In a desk robot's gripper one servo moves both fingers: it turns this crank, which swings its own finger and drives the opposite crank through gear teeth. The servo gives 0.4 N m at stall through a plastic arm horn, 8.4 mm across its hub, with an arm 4.4 mm wide and 1.5 mm thick whose end is rounded about a point 13 mm out, and an M3 screw on the axis; the horn's front face lies 1.6 mm in front of the plane where the crank may begin. The finger turns on a 5.5 mm bush 26 mm from the axis, with 5.65 mm of room along it, and the opposite gear has 20 teeth of module 1, at 20 mm centres, one of which points at this crank's axis when both arms stand straight ahead. The crank swings from 12° inward to 62° outward, and 100 are needed each year.

If only the far finger meets the object, all the torque crosses the teeth: 0.4 / 0.010 = 40 N. On a 5.5 mm face that bends a tooth with about 40 / (5.5 × 1 × 0.32) = 23 MPa, which acetal carries, and it runs dry on its twin. The roots are fully round, which suits a milling cutter as well as the stress.

Gear and arm are one piece, milled from both sides. Only eight tooth gaps are cut, since the crank swings just 74°; the rest of the rim stays plain.

A pocket 1.6 mm deep follows the horn's outline with 0.05 mm of play, so the horn's arm drives the crank and the screw only holds it on. At 13 mm that is 31 N.

The screw's head sinks into a hub raised by 2 mm. This leaves 2.7 mm of material between head and horn, which a flat 5.5 mm crank couldn't offer with the head sunk. The finger's bore is 5.6 mm.

CAD program (build123d, mm):

```python
"""Drive gear crank."""

import math
from typing import NamedTuple
from build123d import *

M3_CLEAR = 3.4
M3_HEAD_ROOM = 6.2
PILOT_PLAY = 0.1  # across the horn in its pocket, half on each side
PLATE_T, LEVER_T = 6, 5.5  # palm and fingers; cranks and guide links
MODULE, TEETH, PRESSURE_ANGLE, BACKLASH = 1, 20, 20, 0.15
RIGHT_GAPS = (144, 8)
CRANK_L = 26
EYE_R = 4.5
CRANK_HUB_D, CRANK_HUB_H, CRANK_SEAT = 9.5, 2, 4.3
BUSH_D = 5.5
BUSH_PLAY = 0.1
BUSH_FLANGE_T = 0.7
EAR_SPACER_L = 4


class Servo(NamedTuple):
    length: float
    width: float
    corner: float
    ears: float  # length over the ears
    ear_w: float
    ear_t: float
    hole_x: float
    hole_y: float
    hole: float
    up: float  # case above and below the ears' underside
    down: float
    axis: float  # from the nearer end
    collar: float
    collar_h: float
    lead_end: int
    boot: float  # how far the lead's rubber boot stands out

    @property
    def mid(self):
        return self.axis - self.length / 2

    @property
    def holes(self):
        return [(self.mid + x * self.hole_x / 2, y) for x in (-1, 1) for y in sorted({-self.hole_y / 2, self.hole_y / 2})]

    @property
    def spline_top(self):
        return self.up + self.collar_h + SPLINE_H

    @property
    def lead(self):
        return (self.mid + self.lead_end * (self.length / 2 + self.boot), 0, 4 - self.down)


MINI = Servo(32.3, 16.8, 1.5, 44.5, 11, 2.2, 38.5, 0, 3.2, 8, 21.5, 8.4, 11.5, 1.5, -1, 0)
SPLINE_H = 3.8
ARM_HORN_HUB = 8.4
ARM_HORN_REACH = 13
ARM_HORN_TIP = 4.4
ARM_HORN_WEB = 1.2
LOW = (Align.CENTER, Align.CENTER, Align.MIN)
GEAR_X = MODULE * TEETH / 2
LEVER_Z = PLATE_T / 2 + BUSH_FLANGE_T
GRIP_EAR_Z = -(PLATE_T / 2 + EAR_SPACER_L + MINI.ear_t)
HORN_POCKET = GRIP_EAR_Z + MINI.spline_top + ARM_HORN_WEB - LEVER_Z


def polar(r, angle):
    return (r * math.cos(math.radians(angle)), r * math.sin(math.radians(angle)))


def round_holes(points, d, z0, z1):
    """Drills the piece in work between two levels."""
    with Locations(*[(x, y, min(z0, z1)) for x, y in points]):
        Cylinder(d / 2, abs(z1 - z0), align=LOW, mode=Mode.SUBTRACT)


def tooth_gap():
    """One involute gap on the x axis, with a full round root."""
    pressure = math.radians(PRESSURE_ANGLE)
    base, tip, root = GEAR_X * math.cos(pressure), GEAR_X + MODULE + 0.2, GEAR_X - 1.25 * MODULE

    def flank(r, side):
        roll = math.acos(base / r)
        half = (math.pi * MODULE + BACKLASH) / (4 * GEAR_X) - (math.tan(pressure) - pressure) + math.tan(roll) - roll
        return polar(r, side * math.degrees(half))

    with BuildSketch(mode=Mode.PRIVATE) as gap:
        with BuildLine():
            for side in (-1, 1):
                ThreePointArc(flank(base, side), flank(GEAR_X, side), flank(tip, side))
            ThreePointArc(flank(base, -1), (root, 0), flank(base, 1))
            Line(flank(tip, -1), flank(tip, 1))
        make_face()
    return gap.sketch


def gap_angles(first, count, side):
    return [90 + side * (first + k * 360 / TEETH - 90) for k in range(count)]


def crank_blank():
    """A round hub with its arm along y."""
    with BuildSketch(mode=Mode.PRIVATE) as outline:
        Circle(GEAR_X + MODULE)
        with Locations((0, CRANK_L / 2)):
            SlotCenterToCenter(CRANK_L, 2 * EYE_R, rotation=90)
        fillet(outline.vertices().filter_by(lambda v: GEAR_X / 2 < v.Y < CRANK_L / 2), 3)
    return outline.sketch


def crank_outline(first, count, side):
    with BuildSketch(mode=Mode.PRIVATE) as outline:
        add(crank_blank())
        with Locations(*[Rot(0, 0, angle) for angle in gap_angles(first, count, side)]):
            add(tooth_gap(), mode=Mode.SUBTRACT)
    return outline.sketch


def arm_horn_outline(play=0):
    with BuildSketch(mode=Mode.PRIVATE) as outline:
        Circle(ARM_HORN_HUB / 2 + play)
        with Locations((0, ARM_HORN_REACH / 2)):
            SlotCenterToCenter(ARM_HORN_REACH, ARM_HORN_TIP + 2 * play, rotation=90)
    return outline.sketch


with BuildPart() as crank:
    extrude(crank_outline(*RIGHT_GAPS, 1), amount=LEVER_T)
    Cylinder(CRANK_HUB_D / 2, LEVER_T + CRANK_HUB_H, align=LOW)
    extrude(arm_horn_outline(PILOT_PLAY / 2), amount=HORN_POCKET, mode=Mode.SUBTRACT)  # keys the servo's horn
    round_holes([(0, 0)], M3_CLEAR, 0, CRANK_SEAT)
    round_holes([(0, 0)], M3_HEAD_ROOM, CRANK_SEAT, LEVER_T + CRANK_HUB_H)
    round_holes([(0, CRANK_L)], BUSH_D + BUSH_PLAY, 0, LEVER_T)

result = crank.part
```
